A stainless neck, 45 mm across, rises out of the fixed housing of an outdoor instrument and turns slowly, 300 degrees each way. Where it leaves the housing, a lip seal sits in a recess 71 mm wide at its mouth, in the flat top of a collar 78 mm across. Rain and salt spray run down and blow against this spot for years. Design the piece that turns with the neck and keeps falling water off the seal. Above the collar, 40 mm of the neck is free, and a technician can reach it from the side. Yearly need: 30.

The ring has to cover a 71 mm recess without touching the fixed collar. At 75 mm across it overhangs the recess by about 2 mm all round, so drips land on the collar's metal rim, outside the recess.

It is turned from 6061 tube and anodised against salt. The bore of 45.05 mm slides on the neck, and a thickness of 7 mm leaves room for a radial M4 thread. One set screw holds it, so it can be placed about 1 mm above the collar and lifted to look at the seal. The wall is 15 mm deep, so a 12 mm screw sits below the rim.

There is no seal between ring and neck. A film of water can creep through that fit, and the lip seal below has to stop it.

The model, in build123d:

```python
"""Rain ring."""

from build123d import *

NECK_D = 45
RAIN_RING_D = 75
RAIN_RING_T = 7
DOWN = (Align.CENTER, Align.CENTER, Align.MAX)


def on(side, level, points):
    """Places on the face that looks toward side ("+X" ... "-Z"); points give the two other coordinates in their order."""
    k, sign = "XYZ".index(side[1]), int(side[0] + "1")
    normal = [sign * (i == k) for i in range(3)]
    return [Plane((*p[:k], level, *p[k:]), x_dir=(k != 0, k == 0, 0), z_dir=normal).location for p in points]


def around(r, z, angles, points=((0, 0),)):
    """Places that look outward from the z axis."""
    return [Rot(0, 0, a) * p for a in angles for p in on("+X", r, [(u, z + v) for u, v in points])]


def drill(places, d, depth):
    with Locations(*places):
        Cylinder(d / 2, depth, align=DOWN, mode=Mode.SUBTRACT)


def outline(corners, plane=Plane.XY):
    """A sketch through corners (u, v) or (u, v, radius)."""
    points = [c[:2] for c in corners]
    if sum(a[0] * b[1] - a[1] * b[0] for a, b in zip(points, points[1:] + points[:1])) < 0:
        points.reverse()
    with BuildSketch(plane) as sketch:
        Polygon(*points, align=None)
        for u, v, r in (c for c in corners if len(c) == 3):
            fillet(sketch.vertices().sort_by_distance((u, v, 0))[0], r)
    return sketch.sketch


def contour(profile):
    """(radius, z) points of a turned section that is given as (diameter, z) or (diameter, z, chamfer)."""
    corners, points = [Vector(p[0] / 2, p[1]) for p in profile], []
    for k, p in enumerate(profile):
        here, beside = corners[k], (corners[k - 1], corners[(k + 1) % len(profile)])
        points += [here + (other - here).normalized() * p[2] for other in beside] if len(p) == 3 else [here]
    return [(p.X, p.Y) for p in points]


def half_section(profile):
    return outline(contour(profile), Plane.XZ)


def bush(bore, d, length, edge=0.3):
    return [(bore, 0, edge), (d, 0, edge), (d, length, edge), (bore, length, edge)]


RAIN_RING = bush(NECK_D + 0.05, RAIN_RING_D, RAIN_RING_T, 0.6)

with BuildPart() as ring:
    revolve(half_section(RAIN_RING), Axis.Z)
    drill(around(RAIN_RING_D / 2, RAIN_RING_T / 2, [0]), 4, 17)

result = ring.part
```
